The underside of our robot's base is open, and a small battery board has to live just above that opening. One plate should do both jobs: close the hole and carry the board.

From the shoulder axis, going back: the opening runs from -24 to 107 mm, 34 mm to each side. The seat round it faces down, 4.5 mm above the bench, and reaches from -33.3 to 116.3 mm and 47.3 mm to each side, corners 9.3 mm. It has M3 threads at 0 and 96 mm, 39.5 mm to each side. Nothing may touch the bench. The board is 40 x 56 mm, centred at 62 mm, with M3 holes on 30 x 46 mm; it needs at least 7 mm of air under it. It weighs a few grams. The room is dry. 300 a year.

The load is next to nothing, so the plate is chosen for what it must hold: pressed-in standoffs for the board. Steel sheet takes them well. I use 2 mm DC01, laser-cut and zinc plated, 149 x 94 mm with 9 mm corners, which leaves 0.3 mm all round in the recess.

On its seat the plate's lower face is 2.5 mm above the bench. An M3 button head is about 1.7 mm high, so it stays clear without countersinks.

Four 3.4 mm holes take the screws. Four 4.2 mm holes at 47 and 77 mm, 23 mm to each side, take M3 standoffs 10 mm long. They are pressed in through the plate's thickness, so 8 mm of air remains under the board. The board is fitted first and goes in with the plate from below.

The model, in OpenSCAD:

```openscad
// Floor plate.

$fn = 96;

eps = 0.01;

clear_3 = 3.4;
panel = 2;

// Floor plate outline: u0, u1, half, corner
u0 = -33;
u1 = 116;
half = 47;
corner = 9;

floor_holes = both_sides([[0, 39.5], [96, 39.5]]);
board_x = 62;
standoff_d = 4.2;
board_holes = both_sides([[-15, 23], [15, 23]]);

function both_sides(points) = [for (p = points, side = [-1, 1]) [p[0], side * p[1]]];

module window() {
    offset(r = corner)
        translate([u0 + corner, -half + corner])
            square([u1 - u0 - 2 * corner, 2 * (half - corner)]);
}

module holes(points, diameter) {
    for (p = points)
        translate([p[0], p[1], -eps])
            cylinder(d = diameter, h = panel + 2 * eps);
}

difference() {
    linear_extrude(panel) window();
    holes(floor_holes, clear_3);
    translate([board_x, 0, 0]) holes(board_holes, standoff_d);
}
```
